Inside a prosthetic forearm a spring barrel slides along the arm's axis, and this part guides it, ends its stroke and joins the forearm's shell to the wrist collar. The datum is the collar's recessed floor. The barrel stands there; it is 26.4 mm across for its first 13 mm and 24.6 mm above, and must stop after rising 20 mm, with up to 280 N behind it. Four M3 cap screws on a 35.4 mm circle hold the part to the collar. Midway between them, on a 34 mm circle, four 6 mm springs push up with 31 N each and must be shut in. The shell's 41.2 mm bore slides over the part, with three radial M3 screws 10 mm above the datum, each in line with a spring. A load at the hand bends this joint with 5 N m. Water may get in; eight 5.2 mm holes in the collar's floor drain it, on the screws' circle, 21° to each side of every screw. Make 100 a year.

Two jobs set the shape: a guide tube in the middle and a sleeve for the shell outside, both standing on one foot. Resin printing makes the nested walls in one piece, foot down, with no tooling for 100 a year.

The tube's bore is 27 mm, 0.3 mm clear of the barrel all round. At 33 mm it narrows to 25.2 mm, and the barrel's wide band stops there. That lip is 5 mm deep, so 280 N shears it at only 280 / (π × 27 × 5) = 0.7 MPa.

The sleeve is 41 mm across with a 1.4 mm wall. Four blocks tie it to the tube, and three of them take inserts for the shell's screws. The 3 mm foot covers the springs. Slots 5.9 mm wide through the sleeve make room for the cap screws' heads and the driver.

A closed foot would also cover the collar's drains, and with the hand down water could stand 35 mm deep round the tube before it spilled over the top. So eight 4 mm holes go through the foot on a 34 mm circle, 21° to each side of every cap screw, which puts them over the drains. They fit into the 4.2 mm between tube and sleeve, so both walls stay whole, and they pass the springs by 2 mm.

The part in build123d (millimetres):

```python
"""Cartridge cage. Guides the barrel and stops its band; the shell is screwed to its sleeve. The collar's floor is at z = 17."""

import math
from build123d import *

M3_CLEAR = 3.4
INSERT_HOLE = 4.1
INSERT_SHORT = 4
LEAD_IN = 0.3
COLLAR_FLOOR = 17
COLLAR_SCREW_R = 17.7
COLLAR_DRAIN_ANGLE = 21
SHELL_SCREW_Z = 27
SHELL_SCREW_ANGLES = (45, 135, 225)
DETENTS = 4
DETENT_R = 17
DETENT_ANGLE = 45
CAGE_FOOT_D, CAGE_FOOT_T, CAGE_WALL, CAGE_SLEEVE_TOP, CAGE_TOP, CAGE_BOSS_W, CAGE_INSERT_R, BARREL_PLAY = 41, 3, 1.4, 33, 55, 8, 20.3, 0.3
CAGE_DRAIN_D, CAGE_DRAIN_R = 4, 17  # between tube and sleeve
BARREL_D = 24.6
BARREL_BAND_D = 26.4
BARREL_BAND_L = 13
SLIDER_TRAVEL = 20
CAGE_FOOT_TOP = COLLAR_FLOOR + CAGE_FOOT_T
ON_FLOOR = (Align.CENTER, Align.CENTER, Align.MIN)


def polar(r, angle):
    return Vector(r * math.cos(math.radians(angle)), r * math.sin(math.radians(angle)))


def radial(angle, r, z, x=0):
    """A plane that looks away from an upright axis."""
    return Plane(Vector(x, 0, z) + polar(r, angle), x_dir=(0, 0, 1), z_dir=polar(1, angle))


def turned(profile):
    """A solid of revolution about z from corners (r, z)."""
    with BuildPart() as part:
        with BuildSketch(Plane.XZ):
            Polygon(*profile, align=None)
        revolve(axis=Axis.Z)
    return part.part


def shell_screws(r):
    return [radial(angle, r, SHELL_SCREW_Z).location for angle in SHELL_SCREW_ANGLES]


def round_wrist(r, first, count, z):
    return [Pos(polar(r, first + 360 * k / count) + Vector(0, 0, z)) for k in range(count)]


def collar_screws(z):
    return round_wrist(COLLAR_SCREW_R, 0, DETENTS, z)


cup, neck, sleeve = BARREL_BAND_D / 2 + BARREL_PLAY, BARREL_D / 2 + BARREL_PLAY, CAGE_FOOT_D / 2
step = COLLAR_FLOOR + BARREL_BAND_L + SLIDER_TRAVEL
with BuildPart() as cage:
    add(turned([(cup + LEAD_IN, COLLAR_FLOOR), (sleeve, COLLAR_FLOOR), (sleeve, CAGE_SLEEVE_TOP - LEAD_IN), (sleeve - LEAD_IN, CAGE_SLEEVE_TOP), (sleeve - CAGE_WALL, CAGE_SLEEVE_TOP),
                (sleeve - CAGE_WALL, CAGE_FOOT_TOP), (cup + CAGE_WALL, CAGE_FOOT_TOP), (cup + CAGE_WALL, CAGE_TOP - 1), (cup + CAGE_WALL - 1, CAGE_TOP), (neck, CAGE_TOP),
                (neck, step), (cup, step), (cup, COLLAR_FLOOR + LEAD_IN)]))
    with BuildSketch(Plane.XY.offset(CAGE_FOOT_TOP)):
        with PolarLocations(DETENT_R, DETENTS, DETENT_ANGLE):
            Rectangle(sleeve - cup - CAGE_WALL - 0.5, CAGE_BOSS_W)
    extrude(amount=CAGE_SLEEVE_TOP - CAGE_FOOT_TOP)
    with Locations(*collar_screws(CAGE_FOOT_TOP)):
        Hole(M3_CLEAR / 2, CAGE_FOOT_T)
        Cylinder(2.95, CAGE_TOP, align=ON_FLOOR, mode=Mode.SUBTRACT)
    # Drains through the foot, over the collar's
    with Locations(*(place for way in (-1, 1) for place in round_wrist(CAGE_DRAIN_R, way * COLLAR_DRAIN_ANGLE, DETENTS, CAGE_FOOT_TOP))):
        Hole(CAGE_DRAIN_D / 2, CAGE_FOOT_T)
    with BuildSketch(Plane.XY.offset(CAGE_FOOT_TOP)):
        with PolarLocations(sleeve, DETENTS):
            Rectangle(2 * (sleeve - COLLAR_SCREW_R), 5.9)
    extrude(amount=CAGE_TOP, mode=Mode.SUBTRACT)
    with Locations(*shell_screws(CAGE_INSERT_R + 1)):
        CounterBoreHole(M3_CLEAR / 2, INSERT_HOLE / 2, INSERT_SHORT + 1, CAGE_INSERT_R + 1 - cup - 1.2)

result = cage.part
```
